Seven cameras in a rover's tilting head need one common mount. Coordinates are millimetres across and up from the tilt axis at the head's centre. Lens barrels of 16 mm point forward at (±45, -10), (0, 11), (±250, -9) and (±141, -10); camera fronts take M2 on a 22 mm square. Filter motors at (±250, 36) have a 15 mm pilot and M2 on a 16 mm square. Two 8 mm tilt brackets stand behind, centred at 21 and -65 across, with M3 threads at heights -17.5, 30 and 42. M3 screws also hold rear posts at (±45, 43) and (±222, 43), front shell bosses at (±34, 32), (±106, 8) and (±172, 8), and a camera hub at (-195, 25) and (-105, 43). Yoke arms fill 72 to 86 each side below -20. The shell's floor rises to about -22 at 204 across on each side. Each end carries 0.25 kg; the head tilts 45° down. Two a year.

One flat plate puts all seven cameras on the same face, so their directions depend on one surface. It is 4 mm 6061, 540 mm long and 79 mm high, laser-cut, with every hole made in the same cut. There is no bend to spoil the flatness.

Lens holes are 18 mm, so barrels pass without touching. The motors' 15.4 mm holes take their pilots. Cameras and motors each get two screws on a diagonal. Notches 20 mm wide give the yoke arms 3 mm on each side.

Standing upright the plate is stiff, but looking down it sags. The far end hangs 229 mm outside its bracket: 0.25 kg at 45° bends it by 1.7 × 229³ / (3 × 70,000 × 421) = 0.23 mm. The plate's own overhang, 0.2 kg, adds about 0.08 mm. Together they turn the outer camera by about 2 mrad, so the stereo calibration has to be tested at several tilts. Black paint keeps stray light down.

CAD program (CadQuery, mm):

```python
"""Optical bench. y is the bar's height, z points forward."""

import cadquery as cq

FLANGE_Z = 63
ARM_X = 72
ARM_T = 14
TILT_FOOT_X = ARM_X + ARM_T - FLANGE_Z
CHEEK_T = 8
CHEEK_BOLT_Z = (-17.5, 30, 42)
IDLER_X = -69
POD_X = 250
POD_Z = 36
FILTER_R = 45
NAV_AT, WIDE_AT, NARROW_AT, THERMAL_AT = [(-45, -10), (0, 11), (45, -10)], [(-POD_X, POD_Z - FILTER_R), (POD_X, POD_Z - FILTER_R)], (-141, -10), (141, -10)
BENCH_T = 4
BENCH_X = 270
BENCH_Z = (-27, 52)
CAMERA_BOLTS = (22, 22)
STEPPER_BOLTS = (16, 16)
HUB_AT = (-150, 34)
HUB_BOLTS = (90, 18)
STAYS = [(45, 43), (222, 43)]
FACE_BOSSES = [(34, 32), (106, 8), (172, 8)]
CLEAR = {2: 2.4, 2.5: 2.7, 3: 3.4, 4: 4.5, 5: 5.5}


def diagonal_of(bolts, centre):
    return [(centre[0] + a * bolts[0] / 2, centre[1] + a * bolts[1] / 2) for a in (1, -1)]


def drill(body, places, d):
    """Holes through the bench from its front face."""
    return body.faces(">Z").workplane(origin=(0, 0, 0)).pushPoints(places).hole(d)


def both_sides(half):
    return [*half, *((-a, b) for a, b in half[::-1])]


CHEEK_BOLTS = [(x + CHEEK_T / 2, z) for x in (TILT_FOOT_X + 2 - CHEEK_T, IDLER_X) for z in CHEEK_BOLT_Z]

(low, high), x = BENCH_Z, ARM_X + ARM_T / 2
bench = (
    cq.Workplane("XY")
    .polyline(both_sides([(x - 10, low), (x - 10, low + 14), (x + 10, low + 14), (x + 10, low), (162, low), (180, low + 10), (215, low + 10), (234, low), (BENCH_X - 4, low), (BENCH_X, low + 12), (BENCH_X, high)]))
    .close()
    .extrude(BENCH_T)
    .edges("|Z")
    .fillet(2)
)

cameras = [*NAV_AT, *WIDE_AT, NARROW_AT, THERMAL_AT]
bench = drill(bench, cameras, 18)
bench = drill(bench, [p for at in cameras for p in diagonal_of(CAMERA_BOLTS, at)], CLEAR[2])

steppers = [(POD_X, POD_Z), (-POD_X, POD_Z)]
bench = drill(bench, steppers, 15.4)  # NEMA 8 face
bench = drill(bench, [p for at in steppers for p in diagonal_of(STEPPER_BOLTS, at)], CLEAR[2])

bench = drill(bench, both_sides(STAYS + FACE_BOSSES) + CHEEK_BOLTS + diagonal_of(HUB_BOLTS, HUB_AT), CLEAR[3])

result = bench
```
